Fixed to the front beam of a breaker truck, this part tells the truck's interlocks how far it has been wound along its 200 mm travel (y back from the beam's front, z up from the wheel flanges, both in the test position). The beam is a channel, open to the rear, with its inside from y 3 to 30 and z 7 to 41, and an 8 x 16 mm locking tongue slides across it at y 15, z 24; behind it the part runs through two 6.5 x 20.5 mm windows centred on z 21. A sprung slide with a rounded nose 4 mm wide, at y 100, must drop to z 24 in both end positions, rise 7 mm between them and have risen 1.2 mm within 2.5 mm of travel; a 10 mm bolt at y 280, z 21 bars winding in the test position and pulls with 5.9 kN if the crank is forced, and a switch cam has its M3 screw at y 332, z 16; 1,500 a year, indoors.

All the functions lie in one plane, so one flat piece can do them: 6 mm S235, laser cut, 20 mm high behind the beam and ending at y 346.

Its front end fills the beam's channel, which gives weld on three sides. A window of 8.5 x 16.5 mm there also guides the locking tongue.

Two notches, 200 mm apart, let the slide drop. Their floor is as wide as its nose, and their flanks rise 7 mm in 12 mm. The nose is flat for 2 mm, between corners of 2 mm radius, and meets them after 0.46 mm, so after 2.5 mm of travel the slide has climbed 2.04 x 7 / 12 = 1.19 mm. That just misses the 1.2 mm, even before the tolerance of the cut. The flanks must rise 7 mm in 10 mm instead: the nose then meets them after 0.37 mm, and the slide climbs 2.13 x 7 / 10 = 1.49 mm. A flatter flank would report too late.

The front notch is also the weakest place when the crank is forced against the bolt. There 13 x 6 mm remain, 3.5 mm off the line of pull: 5,900 / 78 + 5,900 x 3.5 / 169 = 198 MPa. S235 bears that, with little to spare, so the notches are no deeper than the slide needs. The bolt's hole is 11 mm, and the cam's is tapped M3.

CAD program (CadQuery, mm):

```python
"""Position bar. Guides the beam; the interlock slide drops into its notches in the test and the service position.

Drawn flat: x runs back from the beam's front, y up from the wheel flanges, and z through the thickness."""

import cadquery as cq

CHASSIS_T, CHASSIS_LOW, CHASSIS_TOP = 3, 4, 44
CHASSIS_MID, CHASSIS_UNDER = (CHASSIS_LOW + CHASSIS_TOP) / 2, CHASSIS_TOP - CHASSIS_T
BEAM_DEPTH = 30
TONGUE_Y = 15
TONGUE_T = 8
TONGUE_H = 16
RACK_TRAVEL = 200
BAR_T = 6
BAR_LOW = 11
BAR_TOP = 31
NOTCH_DEPTH = 7
POSITION_Y = (132, 132 + RACK_TRAVEL)  # service and test switches
POSITION_SCREW_Z = 16
EARTHING = (280, (BAR_LOW + BAR_TOP) / 2)
EARTHING_HOLE = 11
SLIDE_Y = 100


def holes(d, *points):
    """Round holes through the bar, as a tool to cut with."""
    return cq.Workplane("XY").pushPoints(points).circle(d / 2).extrude(BAR_T)


def guide_outline():
    """Fills the beam, and has a window for the tongue."""
    low = CHASSIS_LOW + CHASSIS_T
    window = (
        cq.Workplane("XY")
        .center(TONGUE_Y, CHASSIS_MID)
        .rect(TONGUE_T + 0.5, TONGUE_H + 0.5)
        .extrude(BAR_T)
    )
    return (
        cq.Workplane("XY")
        .moveTo(CHASSIS_T, low)
        .rect(BEAM_DEPTH - CHASSIS_T, CHASSIS_UNDER - low, centered=False)
        .extrude(BAR_T)
        .edges("|Z and <X")
        .fillet(CHASSIS_T)
        .cut(window)
    )


notch = (
    cq.Workplane("XY")
    .polyline([(-14, 0), (-2, -NOTCH_DEPTH), (2, -NOTCH_DEPTH), (14, 0)])
    .close()
    .extrude(BAR_T)
)

bar = (
    cq.Workplane("XY")
    .moveTo(BEAM_DEPTH, BAR_LOW)
    .rect(POSITION_Y[1] + 14 - BEAM_DEPTH, BAR_TOP - BAR_LOW, centered=False)
    .extrude(BAR_T)
    .edges("|Z and >X")
    .fillet(3)
    .union(guide_outline())
    .cut(notch.translate((SLIDE_Y, BAR_TOP, 0)))
    .cut(notch.translate((SLIDE_Y + RACK_TRAVEL, BAR_TOP, 0)))
    .cut(holes(3, (POSITION_Y[1], POSITION_SCREW_Z)))
    .cut(holes(EARTHING_HOLE, EARTHING))
)

result = bar
```
